One carrier holds everything inside a sealed, tilting camera head. 12 a year; dry air, a compass aboard.

Datum: centre of the shell's joint, y aft, z up, mm.
- Shell: four M6 lugs at (±110, ±154), in a round recess 404 across, 1.5 deep.
- Tilt axis: along x at z −22. Its gear starts at x −154.
- Gear motor: inboard of the gear, shaft at y 0, z 67.25. Pilot 20; four M5, y −19 and 37, z 67.25 ± 19. Tooth force 550 N.
- Stop post M6 at y 0, z 33; switches M8 at y ±43.7, z 30. Both face the gear.
- Encoder reader at x 143: two M3, y ±12, z 21, adjustable.
- Cameras above and below: M4 at (±47, −120) and (±47, −84).
- Circuit board: on four M3 spacers of 316, clinched into the deck and flush below, at (±50, 61) and (±50, 131).
- Compass: M4 at (79, −99) and (117, −81).
- 6 kg weight below: M6 at (−4, 120) and (76, 120).
- Cables: 32 hole at the centre, 20 at (60, −20).

Gear mesh is the hard demand: motor and shell must keep their distance under 550 N. I cut and fold one sheet of 316, 3 mm thick. It is stiff and close to non-magnetic, which the compass needs.

Two cheeks fold up at x ±143. The starboard one rises to z 98 and takes motor, stop post and switches. The tooth force runs parallel to that cheek, the way in which sheet is stiffest. The cheek runs 268 mm along the deck, nearly from lug to lug, so the load reaches the screws with little bending of the floor. Its top corners slope away where nothing is fixed.

The port cheek needs only 34 mm of height for the encoder's reader. Its holes are 4 mm for M3 screws, so the reader's gap can be set.

The floor's corners follow a 403.7 mm circle. They centre the deck in the recess, and the 6.6 mm screw holes don't have to.

The board's spacers can't be of 316, as the brief has them: a clinched part must be clearly harder than its sheet, and the deck is 316 too. I ask the spacers' designer for four hardened stainless ones made for stainless sheet, M3 and 12 mm long. The deck has their 4.2 mm holes, and its sheet is ordered annealed, so that they can bite. These spacers are magnetic, but the nearest stands 158 mm from the compass's centre; calibrate the compass with them in place.

The model, in CadQuery:

```python
"""Head deck."""

import math
import cadquery as cq

PIVOT_DROP = 22  # from the flange joints down to the pivot
HEAD_LUG_X, HEAD_LUG_Y, DECK_SEAT_R = 110, 154, 202  # shoulders on the lugs centre the deck
LOOM_HOLE = 32
MODULE = 1.5
WHEEL_TEETH = 102
PINION_TEETH = 17
CENTRES = MODULE * (WHEEL_TEETH + PINION_TEETH) / 2
STOP_R = 55
LIMIT_R = 68
LIMIT_ANGLE = 40
LIMIT_D = 8
GEARBOX = (70, 52, 44)
GEARBOX_END = 26
GEARBOX_HOLES = (56, 38)
GEARBOX_PILOT = 20
SHEET = 3
CHEEK_X, CHEEK_Y, CHEEK_TOP_Y, CHEEK_Z, READER_CHEEK_Z, HEAD_DECK_Y = 143, 134, 46, 98, 34, 170
HEAD_GROMMET, COMPASS, COMPASS_AT = (60, -20), (50, 30, 14), (98, -90)
CAMERA_L = 70
LENS_Y = -189
LENS_L = 52
CAMERA_Y = LENS_Y + LENS_L + CAMERA_L / 2
HAT_SCREW_X = 47
HAT_SCREWS = 36
READER_SCREWS = 24
READER_SCREW_Z = 21
HEAD_BOARD, HEAD_BOARD_Y = (110, 80), 96
COUNTERWEIGHT_AT = (36, 120)
COUNTERWEIGHT_SCREWS = 80
BOARD_EDGE = 5
UNIT_EDGE = 6
GROMMET_HOLE = 20
BEND_RADIUS = {3: 4, 4: 5, 5: 7, 6: 9}  # inside, by the sheet's thickness
BEND_R = BEND_RADIUS[SHEET]
SIDES = (-1, 1)  # starboard, port


def sin(degrees):
    return math.sin(math.radians(degrees))


def cos(degrees):
    return math.cos(math.radians(degrees))


HEAD_LUG_AT = [(sx * HEAD_LUG_X, sy * HEAD_LUG_Y) for sx in SIDES for sy in SIDES]


def board_holes(size, at=(0, 0)):
    return [(at[0] + sx * (size[0] / 2 - BOARD_EDGE), at[1] + sy * (size[1] / 2 - BOARD_EDGE)) for sx in SIDES for sy in SIDES]


def unit_holes(size, at=(0, 0)):
    """Two fixing holes on the diagonal of a bought unit."""
    return [(at[0] + s * (size[0] / 2 - UNIT_EDGE), at[1] + s * (size[1] / 2 - UNIT_EDGE)) for s in SIDES]


MOTOR_Z = CENTRES - PIVOT_DROP
GEARBOX_HOLE_AT = [(GEARBOX_END - GEARBOX[0] / 2 + sx * GEARBOX_HOLES[0] / 2, sy * GEARBOX_HOLES[1] / 2) for sx in SIDES for sy in SIDES]
LIMIT_AT = [(s * LIMIT_R * sin(LIMIT_ANGLE), LIMIT_R * cos(LIMIT_ANGLE) - PIVOT_DROP) for s in SIDES]
COUNTERWEIGHT_SCREW_AT = [(COUNTERWEIGHT_AT[0] + s * COUNTERWEIGHT_SCREWS / 2, COUNTERWEIGHT_AT[1]) for s in SIDES]
HAT_SCREW_AT = [(sx * HAT_SCREW_X, sy * HAT_SCREWS / 2) for sx in SIDES for sy in SIDES]
HEAD_SPACER_AT = board_holes(HEAD_BOARD, (0, HEAD_BOARD_Y))
SPACER_HOLE = 4.2  # for M3 clinch spacers of hardened stainless; 316 won't clinch into 316


def make_head_deck():
    """Carries all that is in the head. Its cheeks hold the tilt motor and the encoder's reader, and run from lug to lug to keep the gears in mesh"""
    cheek = CHEEK_X - SHEET / 2
    inner = CHEEK_X - SHEET
    bend_x, bend_z = inner - BEND_R, SHEET / 2 + BEND_R  # where the bends end
    folded = (
        cq.Workplane("XZ")
        .moveTo(-CHEEK_X, CHEEK_Z)
        .lineTo(-CHEEK_X, bend_z)
        .tangentArcPoint((-bend_x, -SHEET / 2), relative=False)
        .lineTo(bend_x, -SHEET / 2)
        .tangentArcPoint((CHEEK_X, bend_z), relative=False)
        .lineTo(CHEEK_X, READER_CHEEK_Z)
        .lineTo(inner, READER_CHEEK_Z)
        .lineTo(inner, bend_z)
        .tangentArcPoint((bend_x, SHEET / 2), relative=False)
        .lineTo(-bend_x, SHEET / 2)
        .tangentArcPoint((-inner, bend_z), relative=False)
        .lineTo(-inner, CHEEK_Z)
        .close()
        .extrude(CHEEK_Y, both=True)
    )
    outline = (
        cq.Workplane("YZ")
        .polyline([
            (-CHEEK_Y, -SHEET), (-CHEEK_Y, READER_CHEEK_Z), (-CHEEK_TOP_Y, CHEEK_Z),
            (CHEEK_TOP_Y, CHEEK_Z), (CHEEK_Y, READER_CHEEK_Z), (CHEEK_Y, -SHEET),
        ])
        .close()
        .extrude(CHEEK_X + 1, both=True)
    )
    seat = cq.Workplane("XY").circle(DECK_SEAT_R - 0.15).extrude(SHEET, both=True)
    plate = (
        cq.Workplane("XY")
        .rect(2 * (CHEEK_X - 2 * SHEET - BEND_R), 2 * HEAD_DECK_Y)
        .extrude(SHEET / 2, both=True)
        .intersect(seat)
    )
    deck_holes = (
        cq.Workplane("XY")
        .pushPoints(HEAD_LUG_AT + COUNTERWEIGHT_SCREW_AT).circle(6.6 / 2)
        .pushPoints([(x, y + CAMERA_Y) for x, y in HAT_SCREW_AT] + unit_holes(COMPASS, COMPASS_AT)).circle(4.5 / 2)
        .pushPoints(HEAD_SPACER_AT).circle(SPACER_HOLE / 2)
        .pushPoints([(0, 0)]).circle(LOOM_HOLE / 2)
        .pushPoints([HEAD_GROMMET]).circle(GROMMET_HOLE / 2)
        .extrude(SHEET, both=True)
    )
    motor_holes = (
        cq.Workplane("YZ", origin=(-cheek, 0, 0))
        .pushPoints([(0, MOTOR_Z)]).circle((GEARBOX_PILOT + 0.2) / 2)
        .pushPoints([(0, STOP_R - PIVOT_DROP)]).circle(6.6 / 2)
        .pushPoints([(-x, MOTOR_Z + y) for x, y in GEARBOX_HOLE_AT]).circle(5.5 / 2)
        .pushPoints(LIMIT_AT).circle((LIMIT_D + 0.5) / 2)
        .extrude(SHEET, both=True)
    )
    reader_holes = (
        cq.Workplane("YZ", origin=(cheek, 0, 0))
        .pushPoints([(s * READER_SCREWS / 2, READER_SCREW_Z) for s in SIDES])
        .circle(4 / 2)  # wide, to set the reader's gap
        .extrude(SHEET, both=True)
    )
    return folded.intersect(outline).union(plate).cut(deck_holes).cut(motor_holes).cut(reader_holes)


result = make_head_deck()
```
